Please design one half of the rod that swings a toy robot's arms. The same piece serves left and right, so 200,000 a year.

Distances are along the shoulder axis from the robot's middle. A gear drives the rod through a square socket, 3.34 mm wide, open at 4.9 and closed at 0.4. The gearbox wall starts at 6.3 and has an open seat in which the rod turns, 4.42 wide there and narrowing outward to 4.33 at the least; the rod must not pull out through it. The arm's sleeve runs on the rod from 43.3 to 49.2, with a 4.4 bore and 6.8 outside.

The arm hangs free until the rod catches one of two radial ribs, above and below the axis. They are 1.2 thick and start at 43.0 beyond radius 6, and at about 44 near the sleeve. Two more ribs, before and behind the axis, start at 47.0, and the rod must swing clear of them. A 2 mm headed steel stud, reaching in to 44.2, holds the arm on.

A held arm can draw 0.143 N m.

The rod turns dry in plain plastic seats, so it is moulded in acetal. It parts in the plane of its fin, and a slide forms the stud's hole.

The inner end is a 3.4 mm square, 0.06 tight in the gear. It is the weakest section in torsion: 4.81 × 143 / 3.4³ = 17.5 MPa, which acetal bears. Next to it a 6.2 mm collar ends at 6.0. It is wider than the seat, so the wall shuts it in with 0.3 mm of play.

The rest is 4.2 mm round and ends at 49.0. A fin 2.4 mm thick grows out of it before the arm and reaches past the sleeve, from radius 3.8 to 8.5, up to 46.0. It meets the rib near radius 4 with about 36 N. The prong is 4.7 wide, so bending gives some 16 MPa.

The stud's hole is 0.06 under size, for a press fit.

The model, in FreeCAD:

```python
"""Shoulder rod. Half of the shoulder rod: a square end for the gear, a collar that the gearbox shuts in, the fin that drives the arm, and a hole for the arm's stud."""

import math
import FreeCAD as App
import Part
from FreeCAD import Vector

WALL = 1.3
RIB_DRAFT = 0.6
GAP = 0.3  # end play between moulded faces
RUN = 0.2
GRIP = 0.06
LEAD = 0.3  # lead-in chamfer
SHAFT_D = 2.0
CASE_LEFT = 7.6
FLOOR_LEFT = CASE_LEFT - WALL
STUD_L = 9
STUD_HEAD_H = 0.8
ARM_X = 43
ARM_T = 11
ROD_D = 4.2
ROD_SQUARE = 3.4
FIN_R = (3.8, 8.5)
FIN_T = 2.4
FIN_ROOT = 6
FIN_REACH = 3
ARM_SEAT = 6.2
SHOULDER_HUB, ROD_COLLAR_D = 4.9, 6.2


def square(half, z):
    return Part.makePolygon([Vector(x, y, z) for x, y in [(-half, -half), (half, -half), (half, half), (-half, half), (-half, -half)]])


def round_corner(solid, corner, radius):
    """Rounds the edge whose middle is at the corner."""
    edges = [e for e in solid.Edges if e.CenterOfMass.distanceToPoint(corner) < 0.001]
    return solid.makeFillet(radius, edges)


ARM_STUD_X = ARM_X + ARM_T - STUD_HEAD_H

seat, collar, end, half, (inner, outer) = SHOULDER_HUB, FLOOR_LEFT - GAP, ARM_X + ARM_SEAT - RUN, ROD_SQUARE / 2, FIN_R

# Square end, with draft
bottom = 0.8
draft = (seat - bottom) * math.tan(math.radians(RIB_DRAFT))
square_end = Part.makeLoft([square(half - draft, bottom), square(half, seat)], True, True)
square_end = square_end.makeChamfer(LEAD, [e for e in square_end.Edges if abs(e.CenterOfMass.z - bottom) < 0.001])

# Collar and rod
collar_disc = Part.makeCylinder(ROD_COLLAR_D / 2, collar - seat, Vector(0, 0, seat))
rod = Part.makeCylinder(ROD_D / 2, end - LEAD - seat, Vector(0, 0, seat))
tip = Part.makeCone(ROD_D / 2, ROD_D / 2 - LEAD, LEAD, Vector(0, 0, end - LEAD))

# Fin
profile = [(0, ARM_X - FIN_ROOT), (-outer, ARM_X - 2.5), (-outer, ARM_X + FIN_REACH), (-inner, ARM_X + FIN_REACH), (-inner, ARM_X), (0, ARM_X)]
points = [Vector(x, -FIN_T / 2, z) for x, z in profile]
fin = Part.Face(Part.makePolygon(points + points[:1])).extrude(Vector(0, FIN_T, 0))
fin = round_corner(fin, Vector(-outer, 0, ARM_X + FIN_REACH), 1)
fin = round_corner(fin, Vector(-outer, 0, ARM_X - 2.5), 1.5)

body = square_end.multiFuse([collar_disc, rod, tip, fin]).removeSplitter()

# Hole for the arm's stud, with a lead-in at the mouth
hole_r = (SHAFT_D - GRIP) / 2
hole_end = ARM_STUD_X - STUD_L
hole = Part.makeCylinder(hole_r, end - hole_end, Vector(0, 0, hole_end))
mouth = Part.makeCone(hole_r, hole_r + LEAD / 2, LEAD, Vector(0, 0, end - LEAD))

result = body.cut(hole.fuse(mouth)).removeSplitter()
Part.show(result)
```
